The debris basket of a pool robot slides in from astern and hangs by a flange along each side, and this rail carries one side. When the boat is lifted full, basket and wet leaves weigh about 14 N, centred near the flange's after end and shared by two rails. From the middle one of three 2.9 mm screws, 88 mm apart in a flat roof, the basket's wall is 9.4 mm inboard and the float's wall 4.2 mm outboard; the flange is 1.8 mm thick and 194 mm long, with its edge 5.7 mm inboard and its underside 12.5 mm below the roof. Owners refit the basket by feel, half under water, and must not be able to start it below the rail. It lives in sun and pool water; 40,000 a year.

Seven newtons, borne mostly near the lip's after end, is still a light load, so ease of entry shapes this piece. It is a Z section: a top plate on the roof, a 1.8 mm web and a 2 mm lip under the flange. The lip overlaps the flange by 2.7 mm, and the web leaves it 0.5 mm of side play.

Over the last 24 mm the lip falls by 9 mm, and over the last 12 mm the web flares out by 4.5 mm, which makes a funnel for a basket offered up crooked. A fin below the mouth reaches 44 mm under the roof and stops a basket that is started too low.

Both ends are alike, so the same moulding turned end for end serves the other side, and one tool makes all 40,000. ASA is used for its resistance to sun. The rail is 212 mm long.

CAD program (CadQuery, mm):

```python
"""Basket rail. About the middle of its length, with y outboard from the boat's middle and z up from its keel: the middle screw meets the roof at (0, 93, 124).
RAIL_X and RAIL_SCREWS are given along the boat, where that screw is at x = 6. Each end is a funnel, and a fin below it stops a basket that is started under the lip"""

from math import radians, tan
import cadquery as cq

WALL = 2.0
CLEAR_D = 3.4
FLOAT_IN = (102.5, 96.5)
ROOF = 124
FLANGE_Z = 111.5
RAIL_X, RAIL_IN, RAIL_WEB, RAIL_SCREWS = (-100, 112), 84.6, 87.8, [(x, 93) for x in (-82, 6, 94)]
RAIL_MOUTH, RAIL_FLARE, RAIL_DROP, RAIL_FOOT = 12, 4.5, 9, 80  # lead-in at each end, and the fin under it


def slope(angle):
    return tan(radians(angle))


def outline(points):
    """A closed flat wire through points."""
    return cq.Wire.makePolygon([cq.Vector(*p) for p in points], close=True)


def loft(wires):
    return cq.Workplane(obj=cq.Solid.makeLoft(wires, ruled=True))


def rail_stations():
    """Along the rail: x, how far its web flares out, and how far its lip has fallen."""
    half = (RAIL_X[1] - RAIL_X[0]) / 2
    end = [(half - 2 * RAIL_MOUTH, 0, 0), (half - RAIL_MOUTH, 0, RAIL_DROP / 2), (half, RAIL_FLARE, RAIL_DROP)]
    return [(-x, flare, drop) for x, flare, drop in reversed(end)] + end


def rail_web(z, flare):
    return RAIL_WEB + flare + (z - FLANGE_Z) * slope(0.7)


half, edge, web = (RAIL_X[1] - RAIL_X[0]) / 2, FLOAT_IN[1] - 0.1, 1.8


def section(x, flare, drop):
    top, low, under = FLANGE_Z - drop, FLANGE_Z - drop - WALL, ROOF - WALL
    points = [
        (RAIL_IN + flare, low),
        (rail_web(low, flare) + web, low),
        (rail_web(under, flare) + web, under),
        (edge, under),
        (edge, ROOF),
        (rail_web(ROOF, flare), ROOF),
        (rail_web(top, flare), top),
        (RAIL_IN + flare, top),
    ]
    return outline([(x, y, z) for y, z in points])


def fin(z):
    d, lean = (FLANGE_Z - RAIL_DROP - z) * slope(0.55), RAIL_FLARE / RAIL_MOUTH
    face = lambda x: RAIL_IN + 0.1 + (x - half + RAIL_MOUTH) * lean
    fore, aft = half - RAIL_MOUTH + d, half - 0.25 - d
    return outline([
        (fore, face(fore) + d, z),
        (aft, face(aft) + d, z),
        (aft, edge - 0.3 - d, z),
        (half - 2 + d, edge - 0.3 - d, z),
        (half - 2 + d, face(half - 2 + d) + 2 - d, z),
        (fore, face(fore) + 2 - d, z),
    ])


def above(x, flare, drop):
    low = FLANGE_Z - drop - 1
    return outline([(x, 70, 130), (x, rail_web(130, flare) + 0.9, 130), (x, rail_web(low, flare) + 0.9, low), (x, 70, low)])


above_lip = loft([above(*station) for station in rail_stations()])
stop = loft([fin(RAIL_FOOT), fin(ROOF - 1)]).cut(above_lip)
holes = (
    cq.Workplane("XY", origin=(0, 0, ROOF - 3))
    .pushPoints([(x - sum(RAIL_X) / 2, y) for x, y in RAIL_SCREWS])
    .circle(CLEAR_D / 2)
    .extrude(4)
)
rail = (
    loft([section(*station) for station in rail_stations()])
    .union(stop)
    .union(stop.mirror("YZ"))
    .cut(holes)
)

result = rail
```
